- A toy drone has lamps in its nose. This part lets their light out and closes the opening in front of them.
- Datum: the nose tip, on the centreline, at the seam between upper and lower shell.
- The opening is in the lower shell's 1.05 mm front wall. It is 24 mm wide at its foot, widens by 3° a side toward the seam, and is 5.4 mm high. Its top is open until the upper shell closes it.
- In plan the wall's outside passes 2.8 mm behind the tip at 12 mm from the centreline, and 8.5 mm behind at 23 mm. It leans in 2° downward.
- The shell's floor is 7.35 mm below the seam.
- The lamp board's posts begin 6.1 mm behind the tip, 11.3 to 13.7 mm either side of the centreline.
- Knocks in a 1 m fall must not push it inward or outward easily.
- 200,000 a year.

Clear polycarbonate passes the light and takes knocks better than a brittle clear plastic. The part is injection moulded in a polished tool that opens along the line of flight.

The pane fills the opening flush with the outside, with 0.1 mm free at each side and 0.15 mm below. Its sides follow the opening's 3°, so it drops in from above. Behind the wall a 1 mm lap reaches at least 2.2 mm past the opening at each side and 1.2 mm below it. The lap stops the pane from being pulled out, gives the glue an area and hides the gap. Pane and lap together are 2.1 mm thick. That follows the nose's curve and still just passes in front of the lamp board's posts.

The model, in OpenSCAD:

```openscad
// Nose lens. A clear strip in the chin's front wall, with a lap behind it.
//
// The nose points to -y and z is up. The brief's datum, the nose tip at the seam, lies at (0, -75.3, 37.175).

$fn = 360;
eps = 0.01;

WALL = 1.05;  // shells and small housings
THIN = 1;  // the lap
DRAFT = 2;
SHUT_DRAFT = 3;  // where steel shuts on steel
FRONT_Z = 33.5;
ROOT_H = 3.6;
FOLD_END_PLAY = 0.15;
FOLD_HALF = ROOT_H + FOLD_END_PLAY / 2;  // from an arm's split plane to floor and seam
FRONT_SEAM = FRONT_Z + FOLD_HALF;
FRONT_FLOOR = FRONT_Z - FOLD_HALF;
CHIN_T = 1.15;  // the floor that carries front arms and camera
CHIN_Z = FRONT_FLOOR - CHIN_T;
NOSE = -75.3;
HOOD_NOSE_ARC = [[23, -66.8], [12, -72.5], [0, NOSE]];
LENS_HALF = 12;
LENS_Z = 31.8;
LENS_LAP = 2.5;
LAMP_Y = -67.4;

// The centre of the circle through three points.
function arc_centre(p) =
    let (a = p[0] - p[2], b = p[1] - p[2], d = 2 * (a.x * b.y - a.y * b.x))
    p[2] + [b.y * (a * a) - a.y * (b * b), a.x * (b * b) - b.x * (a * a)] / d;

NOSE_CENTRE = arc_centre(HOOD_NOSE_ARC);
NOSE_R = norm(HOOD_NOSE_ARC[2] - NOSE_CENTRE);

// A block from the lamp forward, half as wide as given at its tip; its sides lean out towards the root.
module rib(half, root, tip, angle = 0) {
    root_half = half + (root - tip) * tan(angle);
    translate([0, LAMP_Y, 0])
        rotate([90, 0, 0])
            linear_extrude(LAMP_Y + 90)
                polygon([[-half, tip], [half, tip], [root_half, root], [-root_half, root]]);
}

// The front of the tray under the hood: two drafted arcs that meet at the nose, true to size at the seam.
module head_form(inset = 0) {
    r = NOSE_R - inset;
    intersection_for(side = [-1, 1])
        translate([side * NOSE_CENTRE.x, NOSE_CENTRE.y, CHIN_Z])
            cylinder(
                h = FRONT_SEAM + eps - CHIN_Z,
                r1 = r - (FRONT_SEAM - CHIN_Z) * tan(DRAFT),
                r2 = r + eps * tan(DRAFT)
            );
}

module pane() {
    intersection() {
        head_form();
        rib(LENS_HALF - 0.1, FRONT_SEAM, LENS_Z + 0.15, SHUT_DRAFT);
    }
}

module lens() {
    difference() {
        union() {
            intersection() {
                head_form(WALL + 0.05);
                rib(LENS_HALF + LENS_LAP, FRONT_SEAM, LENS_Z - 1.2);
            }
            pane();
        }
        head_form(WALL + 0.05 + THIN);
    }
}

lens();
```
